The left side module of a robot slides in and out to change the wheel track. Its front needs a cover that closes off the nose and the slope above it.

Datum: x rearward from the robot's middle, v outward from the tyre's middle plane, z from the ground.
- Front face at x = -1,136, from z = 908 to 1,068. The slope rises to z = 1,270 at x = -722, then to a rail whose top is at z = 1,333 behind x = -400. These are the cover's inner faces.
- Fixings offered: M6 on the deck's lip at v = 95, z = 928; M6 on the rail at x = -380, v = -190.
- A stiffening bar behind the face has M5 threads at (v, z) = (-350, 935) and (-130, 975).
- A flat corner piece is welded on between (-1,136, 12, 1,068), (-1,136, 151, 956) and about (-955, 66, 1,156).
- A bent flank is welded to the slope's outer edge, from the corner piece to (-722, 21, 1,270).
- Behind that lies a hinged hood. Its clipped upper corner runs from (-722, 21, 1,270) to (-400, -111, 1,333); the cover stays 6 mm inboard of it, measured along v.
- The fixed middle skin lies 5 mm inside the cover's inner faces and reaches 690 mm from the centreline, as far back as x = -608; a separate roof panel covers what lies behind. At the widest setting the tyre plane stands at 1,065 mm. No gap may open.
- 30 a year.

The surfaces asked for are all flat and their bends all run straight across the robot. One sheet with three parallel folds makes them: face, slope, a flatter piece up to the rail, and a 40 mm tab on the rail. I use 2 mm aluminium 5052, laser cut and folded, which keeps the module light and welds to the corner piece.

The inner edge follows from the sliding. At the widest setting the middle skin ends 375 mm inboard of the tyre plane, so the cowl reaches 384 mm and still laps it by 9 mm.

The outer corner is cut along the lines of the corner piece, so its seam is straight. Two 6.6 mm holes take the M6 screws at deck and rail. Two of 5.5 mm take the bar that steadies the long inboard end, which has no deck lip behind it.

The part in build123d (millimetres):

```python
"""Front cowl left. x and z run as in the brief, and y = -v; the sheet lies outside the surfaces that the points describe."""

import math
from build123d import *

SKIN = 2  # all covers
CLEAR = {3: 3.4, 5: 5.5, 6: 6.6, 8: 9, 10: 11, 12: 13, 14: 15, 16: 17}  # clearance holes, ISO 273
DECK_OUT = 280
RIDGE_V = -190
HOOD_R, HOOD_CENTRE, HOOD_X, HOOD_GAP = 643, (-320, 725), (-722, 762), 6
KNEE = math.degrees(math.acos((DECK_OUT - HOOD_CENTRE[0]) / HOOD_R))
HOOD_CORNERS, HOOD_TOP = (58, 63), 71  # degrees round the hood's centre
CROWN_X = (-400, 480)
TAB = 40
NOSE_X, NOSE_LOW, NOSE_KNEE, COWL_IN = -1136, 908, 1068, -384
DIAMOND_V, DIAMOND_SIDE, DIAMOND_TOP = (12, 151), (-940, 200), (-955, 66)
TAIL_FOOT, TAIL_LEAN, TAIL_CORNER_V, TAIL_RISE = (1118, 905), 8, 240, 232
NOSE_SCREW = (95, 928)
STIFFENER_SCREWS = [(-350, 935), (-130, 975)]
ROOF_SCREW_XS = (-380, -260, 40, 340, 460)
X, Y, Z = Vector(1, 0, 0), Vector(0, 1, 0), Vector(0, 0, 1)


def sin(degrees):
    return math.sin(math.radians(degrees))


def cos(degrees):
    return math.cos(math.radians(degrees))


def left(x, v, z):
    return Vector(x, -v, z)


def at(point, z_dir=Z, x_dir=None):
    return Location(Plane(origin=Vector(point), x_dir=x_dir, z_dir=z_dir))


def drill(d, points, along=Z, reach=12):
    """Holes that reach so far to each side of the points."""
    with Locations(*[at(p, along) for p in points]):
        Hole(d / 2, reach)


def normal_of(points):
    return sum((a.cross(b) for a, b in zip(points, points[1:] + points[:1])), Vector()).normalized()


def moved_in(points, amounts):
    """A flat polygon with each edge moved inward by its amount."""
    normal, out = normal_of(points), []
    ways = [(b - a).normalized() for a, b in zip(points, points[1:] + points[:1])]
    for k, p in enumerate(points):
        turn = ways[k - 1].cross(ways[k]).dot(normal)
        out.append(p + (ways[k] * amounts[k - 1] - ways[k - 1] * amounts[k]) / turn)
    return out


def slab(points, thickness):
    """A flat plate on a polygon in space; thickness is a vector."""
    return Solid.extrude(Face(Wire.make_polygon(points)), thickness)


def common_edge(parent, child):
    for i, (a, b) in enumerate(zip(parent, parent[1:] + parent[:1])):
        way = (b - a).normalized()
        for j, (c, d) in enumerate(zip(child, child[1:] + child[:1])):
            low, high = sorted(((c - a).dot(way), (d - a).dot(way)))
            if max((p - a).cross(way).length for p in (c, d)) < 1e-4 and min(high, (b - a).length) - max(low, 0) > 1:
                return i, j, (d - c).dot(way) > 0
    return None


def folded(t, metal, *facets, radius=None):
    """Sheet of thickness t on flat facets, each bent from an earlier one along their common edge. metal: the side of the first facet on which it lies."""
    radius, facets = radius or t, [[Vector(p) for p in facet] for facet in facets]
    if normal_of(facets[0]).dot(metal) < 0:
        facets[0].reverse()
    setbacks, folds = [[0] * len(facet) for facet in facets], []
    for k, child in enumerate(facets[1:], 1):
        p = next(p for p in range(k) if common_edge(facets[p], child))
        if common_edge(facets[p], child)[2]:
            child.reverse()
        i, j, _ = common_edge(facets[p], child)
        way, first, second = (facets[p][(i + 1) % len(facets[p])] - facets[p][i]).normalized(), normal_of(facets[p]), normal_of(child)
        turn = math.atan2(first.cross(second).dot(way), first.dot(second))
        arm = radius if turn > 0 else -radius - t
        setbacks[p][i] = setbacks[k][j] = arm * math.tan(turn / 2)
        folds.append((p, i, k, j, way, first, turn, arm))
    flats, solids = [moved_in(facet, back) for facet, back in zip(facets, setbacks)], []
    for p, i, k, j, way, normal, turn, arm in folds:
        ends = []
        for pick, corners in ((max, ((p, i), (k, j + 1))), (min, ((p, i + 1), (k, j)))):
            corners = [(f, n % len(flats[f])) for f, n in corners]
            station = pick(flats[f][n].dot(way) for f, n in corners)
            for f, n in corners:
                if abs(step := station - flats[f][n].dot(way)) < t and not (setbacks[f][n] and setbacks[f][n - 1]):
                    flats[f][n] += way * step
            ends.append(flats[p][i] + way * (station - flats[p][i].dot(way)))
        root = Face(Wire.make_polygon([*ends, ends[1] + normal * t, ends[0] + normal * t]))
        solids.append(Solid.revolve(root, abs(math.degrees(turn)), Axis(ends[0] - normal * arm, way * math.copysign(1, turn))))
    solids += [slab(flat, normal_of(facet) * t) for flat, facet in zip(flats, facets)]
    return solids[0].fuse(*solids[1:], tol=1e-4).clean()


def band(path, v0, v1):
    """Facets of a strip that follows a path of (x, z), from v0 to v1."""
    return [[left(a[0], v0, a[1]), left(b[0], v0, b[1]), left(b[0], v1, b[1]), left(a[0], v1, a[1])] for a, b in zip(path, path[1:])]


def on_line(a, b, x):
    return x, a[1] + (b[1] - a[1]) * (x - a[0]) / (b[0] - a[0])


def seat_on(a, b, x, v):
    """The place on the roof facet from a to b; z points out of it, x along it to the rear."""
    way = Vector(b[0] - a[0], 0, b[1] - a[1]).normalized()
    return at(left(x, v, on_line(a, b, x)[1]), way.cross(Y), way)


def on_hood(angle, r=HOOD_R):
    """v and z on the hood's curve."""
    return HOOD_CENTRE[0] + r * cos(angle), HOOD_CENTRE[1] + r * sin(angle)


def tail_x(z):
    return TAIL_FOOT[0] + (z - TAIL_FOOT[1]) * sin(TAIL_LEAN) / cos(TAIL_LEAN)


KNEE_Z, (CROWN_V, ROOF_Z) = on_hood(KNEE)[1], on_hood(HOOD_TOP)
TAIL_OUT = Vector(cos(TAIL_LEAN), 0, -sin(TAIL_LEAN))
FAN_NIB = 9  # the narrow end of each facet of a cowl's flank


def next_corner(a, b, new, corner, boundary, length=FAN_NIB):
    """The fourth corner of a flat facet on the bend a-b: it lies on the plane with the normal boundary, so far from corner."""
    normal = (b - a).cross(new - a)
    way = normal.cross(boundary).normalized()
    return corner + way * math.copysign(length, way.dot(normal.cross(b - a)))


def rear_flank_bends():
    """Bend lines of the rear cowl's flank, from the hood's edge to the tail."""
    bends = [(left(HOOD_X[1], DECK_OUT, KNEE_Z), left(tail_x(KNEE_Z), TAIL_CORNER_V, KNEE_Z))]
    for k in range(1, 6):
        new = left(HOOD_X[1], *on_hood(KNEE + (HOOD_CORNERS[1] - KNEE) * k / 5))
        bends.append((new, next_corner(*bends[-1], new, bends[-1][1], TAIL_OUT, TAIL_RISE if k == 1 else FAN_NIB)))
    return bends


REAR_BENDS = rear_flank_bends()
ROOF = [(NOSE_X, NOSE_LOW), (NOSE_X, NOSE_KNEE), (HOOD_X[0], on_hood(HOOD_CORNERS[0])[1]), (CROWN_X[0], ROOF_Z), (CROWN_X[1], ROOF_Z),
        (HOOD_X[1], on_hood(HOOD_CORNERS[1])[1]), (REAR_BENDS[-1][1].X, REAR_BENDS[-1][1].Z)]
DIAMOND_TIP, DIAMOND_FOOT = left(NOSE_X, DIAMOND_V[0], NOSE_KNEE), left(NOSE_X, DIAMOND_V[1], KNEE_Z)
DIAMOND_PEAK = left(DIAMOND_TOP[0], DIAMOND_TOP[1], on_line(ROOF[1], ROOF[2], DIAMOND_TOP[0])[1])
DIAMOND_OUT = (DIAMOND_FOOT - DIAMOND_TIP).cross(DIAMOND_PEAK - DIAMOND_TIP).normalized()


def front_flank_bends():
    """Bend lines of the front cowl's flank, from the hood's edge to the diamond."""
    corner = left(*DIAMOND_SIDE, 0)
    corner += Z * ((DIAMOND_TIP - corner).dot(DIAMOND_OUT) / DIAMOND_OUT.Z)
    rim = [left(HOOD_X[0], *on_hood(KNEE + (HOOD_CORNERS[0] - KNEE) * k / 3)) for k in range(4)]
    bends = [(rim[0], DIAMOND_FOOT)]
    for new, on_rim in ((corner, False), (rim[1], True), (rim[2], True), (DIAMOND_PEAK + (corner - DIAMOND_PEAK).normalized() * FAN_NIB, False), (rim[3], True)):
        a, b = bends[-1]
        bends.append((new, next_corner(a, b, new, b, DIAMOND_OUT)) if on_rim else (next_corner(a, b, new, a, X), new))
    (_, before), (top, last) = bends[-2:]
    slope = Plane(seat_on(ROOF[1], ROOF[2], NOSE_X, 0)).z_dir
    bends[-1] = (top, before + (last - before) * ((top - before).dot(slope) / (last - before).dot(slope)))
    return bends


FRONT_BENDS = front_flank_bends()
SKIRTS = [((HOOD_X[0], DECK_OUT), (NOSE_X, DIAMOND_V[1])), ((HOOD_X[1], DECK_OUT), (tail_x(KNEE_Z), TAIL_CORNER_V))]  # x, v


def skirt_point(x, z):
    return left(*on_line(*SKIRTS[x > 0], x), z)


def crown_tab(end, inner):
    """The top of a cowl: its facet beside the hood, and the tab that lies on the ridge tube."""
    (x, z), crown = ROOF[2 + 3 * end], CROWN_X[end]
    edge, tab = CROWN_V - HOOD_GAP, crown + (TAB if end == 0 else -TAB)
    facet = [left(x, inner, z), left(x, on_hood(HOOD_CORNERS[end])[0] - HOOD_GAP, z), left(crown, edge, ROOF_Z), left(crown, inner, ROOF_Z)]
    return facet, band([(crown, ROOF_Z), (tab, ROOF_Z)], inner, edge)[0]


knee, (top, peak) = left(NOSE_X, COWL_IN, NOSE_KNEE), FRONT_BENDS[-1]
face = [knee, DIAMOND_TIP, DIAMOND_FOOT, skirt_point(NOSE_X, NOSE_LOW), left(NOSE_X, COWL_IN, NOSE_LOW)]
slope = [knee, DIAMOND_TIP, peak, top, left(top.X, COWL_IN, top.Z)]
with BuildPart() as cowl:
    add(folded(SKIN, Z, slope, face, *crown_tab(0, COWL_IN)))
    drill(CLEAR[6], [left(NOSE_X, *NOSE_SCREW)], X)
    drill(CLEAR[5], [left(NOSE_X, v, z) for v, z in STIFFENER_SCREWS], X)
    drill(CLEAR[6], [left(ROOF_SCREW_XS[0], RIDGE_V, ROOF_Z)])

result = cowl.part
```
